A fixed 40 mm shaft joins a robot's wrist to its upper arm. On one side we need a spacer that passes a lock nut's clamping force to the inner ring of a taper roller bearing, and also carries the wrist's side plate on the shaft.

Measured along the shaft from the middle of the arm's hub, the bearing's ring ends at 59 mm. A lip seal for a 50 mm shaft runs between 63 and 71 mm, turning back and forth with the arm. The side plate has a 50 mm bore from 74 to 96 mm, where a 72 mm recess for the nut begins. The nut is M40, 56 mm outside. Up to 10 kN crosses from plate to shaft. The fitter sets the bearing by feel, so nothing here may need driving on. Grease, some damp dust; 100 a year.

The nut must clamp the spacer and never the side plate, or the bearing stays loose. The plate's recess begins at 96 mm, so the sleeve runs from 59 to 96.5 mm: 37.5 mm long and half a millimetre proud.

Its bore is 40 mm and its outside 49.99 mm, ground on both, so that it slides by hand on the shaft and into the plate. Any press fit would hide the bearing's preload from the fitter. The ground outside is also the track for the seal's lip.

It is turned from 42CrMo4, quenched and tempered. At about 30 HRC that alone is too soft for a lip that runs in damp dust, which needs about 55 HRC and would wear a groove in it. So the outside is induction-hardened to 55 HRC, 1 mm deep after grinding. Bore and outside are ground last, as hardening distorts the 5 mm wall a little. Strength is no issue: 10,000 N over 40 × 22 mm is 11 MPa. Chamfers of 0.8 mm at all four edges lead it past the seal without cutting it.

CAD program (build123d, mm):

```python
"""Wrist sleeve. z = 0 is its end on the bearing's ring, 59 mm from the middle of the arm's hub; +z runs toward the nut."""

from build123d import *

LEAD = 0.8
PUSH = 0.01
CARRIER = 24.5
NUT_SEAT = 21.5
FORK_OUT = 56
CRANK_BEARING = (40, 80, 23)
CRANK_SEAL = (50, 68, 8)
JOURNAL_BOSS = (42, 28)
JOURNAL_HEAD = 66
SLEEVES = {"link": (30, 40, NUT_SEAT - 10), "fork": (30, 40, FORK_OUT + 0.5 - CARRIER), "elbow": (50, 60, 40.5), "wrist": (40, 50, 37.5),
           "journal": (CRANK_BEARING[0], CRANK_SEAL[0], JOURNAL_HEAD - CRANK_BEARING[2] - JOURNAL_BOSS[1])}  # bore, outside, length
ON_FLOOR = (Align.CENTER, Align.CENTER, Align.MIN)


def sleeve(bore, outside, length):
    """Ground inside and out: a push fit on its shaft and in the wrist's side plate."""
    with BuildPart() as part:
        Cylinder((outside - PUSH) / 2, length, align=ON_FLOOR)
        Hole(bore / 2)
        chamfer(part.edges().filter_by(GeomType.CIRCLE), LEAD)
    return part.part


# 42CrMo4, quenched and tempered; the outside is induction-hardened to 55 HRC, 1 mm deep after grinding
result = sleeve(*SLEEVES['wrist'])
```
